This is the centre section of a steering servo's case: motor and potentiometer below, gears above. Datum: middle of the servo's underside, X along, Z up, mm. The covers meet it at Z 6.3 and 17.5, on a 29 x 14 outline.

- Motor, X 6.3: 12 mm can with flats 10 apart, face at Z 17.4, and on it a 4 mm nose, 0.7 high, that centres it. Its pinion, 3.1 across, ends at Z 19.3.
- Potentiometer, X -6.9: 8 mm square, top at Z 16.7, and on it a 3 mm bush, 1.2 high. Its 1.3 mm shaft runs up into the output gear. Two 1.4 x 4 mm screws, 9.5 apart along X, hold its ears, whose upper faces are at Z 13.3; above them the body is hollowed 3 mm across about each screw.
- Output gear, X -6.9: 2.94 mm journal from Z 20 to 22.2, 20 N sideways.
- Gear pins: 1.2 mm at X 0.3, 1.0 mm at X 6.9. Their gears rest at Z 19.6 and 21.6. The wheels to clear: at X 0.3, 10.1 across at Z 18.4 to 19.3 and 10.6 across at Z 22.5 to 24.2; at X 6.9, 11 across from Z 20.5 up; at X -6.9, 11.4 across from Z 24.5 up. The wheels that start at Z 18.4 and 20.5 are cupped 2.9 across from below, up to where their gears rest.
- The output gear's lug, 2 wide and 5.2 long, at Z 22.6 to 24.5, must stop 100° either side of -X against 46 N.
- Four 1.4 mm screws pass at X ±12.6, Y ±5.1.
- The lead's strain relief crosses the lower seam at the -X end, in an opening 5.4 wide and 2.2 high about Z 5.8.
- The bottom cover's lips, 0.5 thick and 0.8 high, rise with their outer faces 0.9 in from the outline: 19 long at both sides, 5 long at the +X end.

Greased, dusty surroundings. 200,000 a year.

Everything hangs on one deck, 1.4 mm thick, with its underside at Z 16.8. I mould the part in PA6-GF30, cored from both sides, because the pressed pins need a stiff wall that creeps little.

The far pin is only 0.6 mm from the motor's axis, so a seat in the deck would run into the pinion. A 6 mm hood bridges the pinion at Z 19.5 and carries a boss with a 1.7 mm deep seat. The middle pin's seat is 1.8 mm deep. Both seats are 0.01 mm under the pins, and the output bore is 3.0 mm; ground core pins mould all three to size.

The stop posts rise 6 mm above the deck. Against 46 N each gets a wall along the side and another in to the output boss, both ending at Z 22.2, under the lug. Below, four crush ribs grip each bought body, 0.04 mm tight a side, so neither needs a close-fitting pocket.

The model, in CadQuery:

```python
"""Middle case."""

import math
import cadquery as cq

LENGTH, WIDTH, CORNER_R = 29, 14, 0.4
DRAFT = 0.6
LOWER_SEAM = 6.3
UPPER_SEAM = 17.5
COVER_WALL = 1
CASE_WALL = 1.4
INSIDE_R = 0.3
ROOM_R = 0.45
SEAM_BREAK = 0.1
CLEAR = 0.2  # between a gear and what stands beside it
FIT, LEAD_IN = 0.1, 0.3  # play a side at moulded lips and pockets, and the chamfer that leads into them
SEAT_PLAY, CRUSH = 0.06, 0.04  # a side: a seat's wall stands off the bought part, and its lands are crushed by it
SCREW_X = 12.6
SCREW_Y = 5.1
SCREW_CLEAR_D, SCREW_PILOT_D, SCREW_BOSS_R, COLUMN_R = 1.6, 1.25, 1.6, 1.75
MESH_1 = (0.3, 8, 32)
MESH_3 = (0.4, 8, 25)
MESH_4 = (0.4, 9, 27)
SHIFT = 0.25
MIDDLE_PIN_D = 1.2
FAR_PIN_D = 1
PIN_PRESS = 0.01
WHEEL_GAP = 0.3
MIDDLE_PIN_Z = 17.8
FAR_PIN_Z = 19.9
FIRST_Z, SECOND_Z = 18.4, 20.5  # undersides of the first two wheels
SECOND_FACE = 1.7
THIRD_FACE = 1.7
THIRD_Z = SECOND_Z + SECOND_FACE + WHEEL_GAP
OUTPUT_Z = THIRD_Z + THIRD_FACE + WHEEL_GAP
FIRST_CUP_H = 1.2
SECOND_CUP_H = 1.1


def centres(mesh):
    module, pinion, wheel = mesh
    return module * (pinion + wheel) / 2


OUTPUT_X = -6.9
MIDDLE_X = OUTPUT_X + centres(MESH_4)
FAR_X = MIDDLE_X + centres(MESH_3)
MOTOR_X = MIDDLE_X + centres(MESH_1)
PIN_SEATS = [(MIDDLE_X, MIDDLE_PIN_D, FIRST_Z + FIRST_CUP_H, MIDDLE_PIN_Z), (FAR_X, FAR_PIN_D, SECOND_Z + SECOND_CUP_H, FAR_PIN_Z)]  # x, pin, mouth, floor
LOWER_BORE = 3
HUB_Z = 20
BOSS_TOP_Z = 22.2
STOP_AT = 100
LUG_W = 2
DECK_UNDER_Z, DECK_Z, RIM_H, RIM_W, RIB = 16.8, 18.2, 0.5, 0.65, 0.8
OUTPUT_BOSS_D, PIN_BOSS_D, HOOD_D, HOOD_UNDER_Z = 4.8, 2.6, 6, 19.5
POST_R, POST_T, POST_Y, BRACE_T, BRACE_L = 3, 2.2, 5.7, 1, 5  # the two stop posts and the walls that brace them
LIP_W, LIP_H, SIDE_LIP, END_LIP = 0.5, 0.8, 19, 5
CRADLE_Z, CRADLE_PITCH, CRADLE_RAMP = 9, 4, 1.5
MOTOR_D = 12
MOTOR_FLATS = 10
MOTOR_FACE_Z = 17.4
MOTOR_BOSS_D = 4
MOTOR_NOSE = 0.7
POT_SIZE = 8
POT_H = 4.2
POT_SHAFT_D = 1.3
POT_BUSH_D = 3
POT_BUSH_H = 1.2
POT_EAR_PITCH = 9.5
POT_EAR_T = 0.8
POT_RIB_PITCH = 5
POT_SCREW_LENGTH, POT_BOSS_R = 4, 1.4
POT_Z = DECK_UNDER_Z - FIT
POT_BACK_Z = POT_Z - POT_H
POT_SCREWS = [OUTPUT_X + way * POT_EAR_PITCH / 2 for way in (-1, 1)]
LEAD_Z = 5.8
NOTCH_W = 5.4
NOTCH_H = 2.2
CORNERS = [(sx * SCREW_X, sy * SCREW_Y) for sx in (-1, 1) for sy in (-1, 1)]


def level(z, x=0, y=0):
    return cq.Workplane("XY", origin=(x, y, z))


def lean(height):
    """How far a drafted wall moves in over a height."""
    return height * math.tan(math.radians(DRAFT))


def wheel_room(mesh):
    """The radius that a mesh's wheel needs to turn in."""
    module, _, wheel = mesh
    return module * (wheel / 2 + 1 - SHIFT) + CLEAR


def cone(base, lower_r, upper_r, height):
    """An upright cone that stands on its base point."""
    return cq.Workplane(obj=cq.Solid.makeCone(lower_r, upper_r, height, cq.Vector(*base)))


def rounded_outline(length, width):
    return cq.Sketch().rect(length, width).vertices().fillet(CORNER_R)


def room_outline(wall, boss_r, corner_r=ROOM_R):
    """The inside of the case, between its walls and its screw bosses."""
    wall_x, wall_y = LENGTH / 2 - wall, WIDTH / 2 - wall
    x, y = SCREW_X - boss_r, SCREW_Y - boss_r
    points = [
        (wall_x, y), (x, y), (x, wall_y),
        (-x, wall_y), (-x, y), (-wall_x, y),
        (-wall_x, -y), (-x, -y), (-x, -wall_y),
        (x, -wall_y), (x, -y), (wall_x, -y),
        (wall_x, y),
    ]
    off_wall = cq.selectors.BoxSelector((0.01 - wall_x, 0.01 - wall_y, -1), (wall_x - 0.01, wall_y - 0.01, 1))
    return (
        cq.Sketch()
        .polygon(points)
        .vertices(off_wall)
        .fillet(boss_r)
        .reset()
        .vertices(-off_wall)
        .fillet(corner_r)
        .reset()
    )


def motor_room():
    """The room under the deck, which narrows upwards by the mould's draft."""
    height = DECK_UNDER_Z - LOWER_SEAM
    inset = lean(height)
    lower = room_outline(CASE_WALL, COLUMN_R)
    upper = room_outline(CASE_WALL + inset, COLUMN_R + inset, ROOM_R - inset)
    return (
        level(LOWER_SEAM)
        .placeSketch(lower, upper.moved(cq.Location(cq.Vector(0, 0, height))))
        .loft(ruled=True)
        .faces(">Z")
        .edges()
        .fillet(INSIDE_R)
    )


def end_boss_outline(radius, z):
    """The potentiometer boss that grows from the end wall."""
    wall_x = -(LENGTH - CASE_WALL) / 2
    x = POT_SCREWS[0]
    return (
        level(z)
        .moveTo(wall_x, -radius)
        .lineTo(x, -radius)
        .threePointArc((x + radius, 0), (x, radius))
        .lineTo(wall_x, radius)
        .close()
        .val()
    )


def pot_bosses(z):
    """The bosses of the potentiometer's two screws: one grows from the end wall, the other stands in a cross rib."""
    height = DECK_UNDER_Z - z
    tip_r = POT_BOSS_R - lean(height)
    end_boss = cq.Solid.makeLoft([end_boss_outline(tip_r, z), end_boss_outline(POT_BOSS_R, DECK_UNDER_Z)], True)
    x, top, tip = POT_SCREWS[1], RIB / 2, RIB / 2 - lean(height)
    cross_rib = (
        cq.Workplane("XZ")
        .polyline([(x - tip, z), (x + tip, z), (x + top, DECK_UNDER_Z), (x - top, DECK_UNDER_Z)])
        .close()
        .extrude((WIDTH - CASE_WALL) / 2, both=True)
    )
    return cq.Workplane(obj=end_boss), cross_rib.union(cone((x, 0, z), tip_r, POT_BOSS_R, height))


def crush_ribs(x, pitch, across, from_z):
    """Four ribs on the side walls, ramped at their lower ends, which a body with two flats crushes as it goes home."""
    wall_y, flat_y = WIDTH / 2 - CASE_WALL, across / 2 - CRUSH
    rib = (
        cq.Workplane("YZ", origin=(x - pitch / 2, 0, 0))
        .polyline([
            (wall_y, from_z),
            (wall_y, DECK_UNDER_Z),
            (flat_y, DECK_UNDER_Z),
            (flat_y + lean(DECK_UNDER_Z - from_z - CRADLE_RAMP), from_z + CRADLE_RAMP),
        ])
        .close()
        .extrude(RIB / 2, both=True)
    )
    return rib.union(rib.translate((pitch, 0, 0))).mirror("XZ", union=True)


def stop_post():
    """A post on the deck, which the output gear's lug meets face to face, with its walls, along the side and in to the boss."""
    height, brace_h = OUTPUT_Z - WHEEL_GAP - DECK_Z, BOSS_TOP_Z - DECK_Z
    angle = math.radians(180 - STOP_AT)
    turned = cq.Plane(origin=(OUTPUT_X, 0, DECK_Z), xDir=(math.cos(angle), math.sin(angle), 0), normal=(0, 0, 1))
    post = (
        cq.Workplane(turned)
        .center(POST_R + POST_Y / 2, -(LUG_W + POST_T) / 2)
        .rect(POST_Y, POST_T)
        .extrude(height, taper=DRAFT)
        .intersect(level(DECK_Z).rect(LENGTH, 2 * POST_Y).extrude(height, taper=DRAFT))
    )
    # The inner wall runs on into the post
    inner_end, outer_end = LOWER_BORE / 2, POST_R + RIB
    inner_wall = (
        cq.Workplane(turned)
        .center((inner_end + outer_end) / 2, -(LUG_W + RIB) / 2)
        .rect(outer_end - inner_end, RIB)
        .extrude(brace_h, taper=DRAFT)
    )
    side_wall = level(DECK_Z, OUTPUT_X, POST_Y - BRACE_T / 2).rect(BRACE_L, BRACE_T).extrude(brace_h, taper=DRAFT)
    room_r = wheel_room(MESH_3)
    return post.union(inner_wall).union(side_wall).cut(cone((MIDDLE_X, 0, DECK_Z), room_r, room_r + lean(height), height))


def seat(diameter, depth):
    """A cutter for a seat that runs down from its origin: three flat lands centre a round spigot without play."""
    corner_r = diameter - 2 * CRUSH  # a triangle's corners lie twice as far out as its flats
    return (
        cq.Workplane("XY")
        .circle(diameter / 2 + SEAT_PLAY)
        .extrude(-depth)
        .intersect(cq.Workplane("XY").polygon(3, 2 * corner_r).extrude(-depth))
        .union(cone((0, 0, -LEAD_IN), diameter / 2 - FIT, diameter / 2 + LEAD_IN / 2 + SEAT_PLAY, LEAD_IN))
    )


def led_in_hole(diameter, depth, lead_in=LEAD_IN):
    """A cutter for a hole that runs down from its origin, with a chamfered mouth."""
    radius = diameter / 2
    return (
        cq.Workplane("XZ")
        .polyline([(0, 0), (radius + lead_in / 2, 0), (radius, -lead_in), (radius, -depth), (0, -depth)])
        .close()
        .revolve(360, (0, 0, 0), (0, 1, 0))
    )


def from_below(cutter, x, z):
    return cutter.rotate((0, 0, 0), (1, 0, 0), 180).translate((x, 0, z))


pot_ear_z = POT_BACK_Z + POT_EAR_T
case = (
    level(LOWER_SEAM)
    .placeSketch(rounded_outline(LENGTH, WIDTH))
    .extrude(UPPER_SEAM - LOWER_SEAM, taper=DRAFT)
    .faces(">Z")
    .edges()
    .chamfer(SEAM_BREAK)
)

# Gear deck, with the rim that locates the top cover
deck = level(UPPER_SEAM).placeSketch(room_outline(COVER_WALL + FIT, SCREW_BOSS_R + FIT)).extrude(DECK_Z + RIM_H - UPPER_SEAM)
case = case.union(deck).faces(">Z").edges().chamfer(LEAD_IN, LEAD_IN / 2)
case = case.cut(
    level(DECK_Z).placeSketch(room_outline(COVER_WALL + FIT + RIM_W, SCREW_BOSS_R + FIT + RIM_W, 0.1)).extrude(RIM_H)
)

# Hood that carries the far pin over the motor pinion, and the output gear's boss; both stand back from the first gear
for x, diameter, top in ((MOTOR_X, HOOD_D, SECOND_Z - CLEAR), (OUTPUT_X, OUTPUT_BOSS_D, BOSS_TOP_Z)):
    height, room_r = top - DECK_Z, wheel_room(MESH_1)
    boss = cone((x, 0, DECK_Z), diameter / 2, diameter / 2 - lean(height), height)
    case = case.union(boss.cut(cone((MIDDLE_X, 0, DECK_Z), room_r, room_r + lean(height), height)))

# Stop posts, braced up to the lug's underside
stop = stop_post()
case = case.union(stop).union(stop.mirror("XZ"))

# Bosses of the two pins, on which the first and second gears rest
for (x, pin_d, mouth, floor), foot in zip(PIN_SEATS, (DECK_Z, SECOND_Z - CLEAR)):
    case = case.union(level(foot, x).circle(PIN_BOSS_D / 2).extrude(mouth - foot))
    case = case.cut(led_in_hole(pin_d - PIN_PRESS, mouth - floor, LEAD_IN / 2).translate((x, 0, mouth)))

# Room for motor and potentiometer, with the ribs that grip them
case = case.cut(motor_room())
for boss in pot_bosses(pot_ear_z):
    case = case.union(boss)
case = case.union(crush_ribs(OUTPUT_X, POT_RIB_PITCH, POT_SIZE, POT_BACK_Z))
case = case.union(crush_ribs(MOTOR_X, CRADLE_PITCH, MOTOR_FLATS, CRADLE_Z))
motor_h = MOTOR_FACE_Z - DECK_UNDER_Z
case = case.cut(
    level(DECK_UNDER_Z, MOTOR_X)
    .circle(MOTOR_D / 2 + FIT)
    .extrude(motor_h)
    .intersect(level(DECK_UNDER_Z, MOTOR_X).rect(2 * MOTOR_D, MOTOR_FLATS + 2 * FIT).extrude(motor_h))
)

# The seat of the motor's nose, and the tapered room above it in which the pinion turns
pinion_r, seat_depth = MOTOR_BOSS_D / 2 - SEAT_PLAY, MOTOR_NOSE + FIT
case = case.cut(from_below(seat(MOTOR_BOSS_D, seat_depth), MOTOR_X, MOTOR_FACE_Z))
case = case.cut(
    cone((MOTOR_X, 0, MOTOR_FACE_Z + seat_depth), pinion_r, pinion_r - SEAT_PLAY, HOOD_UNDER_Z - MOTOR_FACE_Z - seat_depth)
)

# The output gear's lower bearing, and under it the seat of the potentiometer's bush; the shaft passes between them freely
case = case.cut(led_in_hole(LOWER_BORE, BOSS_TOP_Z - HUB_Z, CLEAR).translate((OUTPUT_X, 0, BOSS_TOP_Z)))
case = case.cut(level(DECK_UNDER_Z, OUTPUT_X).circle(POT_SHAFT_D / 2 + CLEAR).extrude(BOSS_TOP_Z - DECK_UNDER_Z))
case = case.cut(from_below(seat(POT_BUSH_D, POT_BUSH_H + FIT), OUTPUT_X, DECK_UNDER_Z))

# Screw holes, rebates and notch
for x in POT_SCREWS:
    case = case.cut(from_below(led_in_hole(SCREW_PILOT_D, POT_SCREW_LENGTH), x, pot_ear_z))
for x, y in CORNERS:
    height = UPPER_SEAM - LOWER_SEAM
    case = case.cut(cone((x, y, LOWER_SEAM), SCREW_CLEAR_D / 2 + lean(height), SCREW_CLEAR_D / 2, height))
lip_y = (WIDTH - 2 * CASE_WALL + LIP_W) / 2
case = case.cut(
    level(LOWER_SEAM)
    .pushPoints([(0, -lip_y), (0, lip_y)])
    .rect(SIDE_LIP + 2 * FIT, LIP_W + 2 * FIT)
    .extrude(LIP_H + 2 * FIT)
)
case = case.cut(
    level(LOWER_SEAM, LENGTH / 2 - CASE_WALL + LIP_W / 2)
    .rect(LIP_W + 2 * FIT, END_LIP + 2 * FIT)
    .extrude(LIP_H + 2 * FIT)
)
# The opening for the strain relief, partly in the middle case and partly in the bottom cover
case = case.cut(
    cq.Workplane("YZ", origin=(-LENGTH / 2, 0, LEAD_Z))
    .placeSketch(rounded_outline(NOTCH_W, NOTCH_H))
    .extrude(CASE_WALL + FIT)
)

result = case
```
